A robot arm's turret turns on two ball bearings, driven from below by a servo. This part joins turret, bearings and servo. Heights are in mm above the servo horn's face.

- Horn: 17 across, with a central pilot 5 in diameter and 1 high, and four M2.5 threads, 3 deep, on a 12 circle.
- Bearings: 17 bore, 5 wide, at 2.7 to 7.7 and 16.7 to 21.7, in a fixed housing 29 across that ends level with the upper one. Their inner rings are 19.9 across.
- Turret: its seat is at 30.1, inside a bore of 29.3. Four M3 screws come down through a 5 mm roof on a 23 circle, and a 2 mm dowel on the same circle, midway between two of them, sets its angle.
- Loads: 0.8 N m tipping, 1.2 N m torque at stall.
- The servo's shaft must carry torque only. Its case has 0.4 mm of play to each side in its pocket, and is shimmed and screwed fast only once the horn is screwed to this part.
- Two a year.

Two bearing seats that must run true with a pilot and a register call for a lathe. I turn the hub from 6061-T6 bar, with the stem and the horn's recess in one chucking.

The stem is 16.98 mm, so the bearings slide on by hand and are held by retaining compound. A shoulder 19.5 mm across and 0.9 mm high rests on the upper inner ring alone and lifts the flange clear of the fixed housing. A circlip below the lower bearing keeps the hub from lifting out.

A 5.1 mm recess centres the horn on its pilot. Four long M2.5 screws pass down through the stem into the horn's own threads, each taking 1.2 / (4 x 0.006) = 50 N at stall. Their heads sink into a well 17.5 mm wide and 2.8 mm deep, so the turret sits flat above them.

The flange is 29 mm across, to centre the turret in its bore, and 7.5 mm thick, which gives the M3 threads ample length. The dowel hole is 5 mm deep.

The part in OpenSCAD (millimetres):

```openscad
// Yaw hub.

$fn = 96;

DOWEL_HOLE = 2.05;
DECK_Z = 85;
FOOT_H = 40;
COLUMN_Z = DECK_Z + FOOT_H;
YAW_SERVO_Z = 135;
BEARING_W = 5;
BEARING_LAND = 9;
SEAT_LEAD_IN = 0.3;
HOUSING_D = 29;
YAW_STEM_D = 16.98;
YAW_SHOULDER_D = 19.5;
YAW_SHOULDER_H = 0.9;
YAW_FLANGE_T = 7.5;
YAW_PCR = 11.5;
YAW_EDGE = 0.5;
// the hub centres the horn by its pilot; the circlip clears the lower bearing
YAW_RECESS_D = 5.1;
YAW_RECESS = 1.5;
YAW_END_PLAY = 0.1;
// the horn's screws run through the hub, with their heads in a well
YAW_SCREW_L = 30;
YAW_WELL_D = 17.5;
YAW_DOWEL_IN = 5;
CLIP_GROOVE = 16.2;
CLIP_SLOT = 1.1;
CLIP_EDGE = 1.5;
HORN_TOP = 3.5;
HORN_PCR = 6;
HORN_GRIP = 2.7;
BUSH_BORE = 2.8;
HOUSING_L = 2 * BEARING_W + BEARING_LAND;
YAW_HUB_Z = COLUMN_Z + YAW_SERVO_Z + HORN_TOP;
HOUSING_Z = YAW_HUB_Z + CLIP_EDGE + CLIP_SLOT + YAW_END_PLAY;
YAW_HUB_STEM = HOUSING_Z + HOUSING_L - YAW_HUB_Z;
YAW_HUB_H = YAW_HUB_STEM + YAW_SHOULDER_H + YAW_FLANGE_T;
YAW_WELL_Z = YAW_SCREW_L - HORN_GRIP;
eps = 0.01;

module body() {
    rotate_extrude()
        polygon([
            [0, 0],
            [YAW_STEM_D / 2 - SEAT_LEAD_IN, 0],
            [YAW_STEM_D / 2, SEAT_LEAD_IN],
            [YAW_STEM_D / 2, CLIP_EDGE],
            [CLIP_GROOVE / 2, CLIP_EDGE],
            [CLIP_GROOVE / 2, CLIP_EDGE + CLIP_SLOT],
            [YAW_STEM_D / 2, CLIP_EDGE + CLIP_SLOT],
            [YAW_STEM_D / 2, YAW_HUB_STEM],
            [YAW_SHOULDER_D / 2, YAW_HUB_STEM],
            [YAW_SHOULDER_D / 2, YAW_HUB_H - YAW_FLANGE_T],
            [HOUSING_D / 2, YAW_HUB_H - YAW_FLANGE_T],
            [HOUSING_D / 2, YAW_HUB_H - YAW_EDGE],
            [HOUSING_D / 2 - YAW_EDGE, YAW_HUB_H],
            [0, YAW_HUB_H]
        ]);
}

module polar(r) {
    for (a = [45 : 90 : 315])
        rotate([0, 0, a])
            translate([r, 0, 0])
                children();
}

difference() {
    body();

    // screw head well
    translate([0, 0, YAW_WELL_Z])
        cylinder(d = YAW_WELL_D, h = YAW_HUB_H - YAW_WELL_Z + eps);

    // flange screws and dowel
    polar(YAW_PCR)
        translate([0, 0, YAW_HUB_H - YAW_FLANGE_T - eps])
            cylinder(d = 3, h = YAW_FLANGE_T + 2 * eps);
    translate([YAW_PCR, 0, YAW_HUB_H - YAW_DOWEL_IN])
        cylinder(d = DOWEL_HOLE, h = YAW_DOWEL_IN + eps);

    // horn pilot recess, with its lead-in
    translate([0, 0, -eps]) {
        cylinder(d = YAW_RECESS_D, h = YAW_RECESS + eps);
        cylinder(r1 = YAW_RECESS_D / 2 + SEAT_LEAD_IN + eps, r2 = YAW_RECESS_D / 2, h = SEAT_LEAD_IN + eps);
    }

    // horn screws
    polar(HORN_PCR)
        translate([0, 0, -eps])
            cylinder(d = BUSH_BORE, h = YAW_WELL_Z + 2 * eps);
}
```
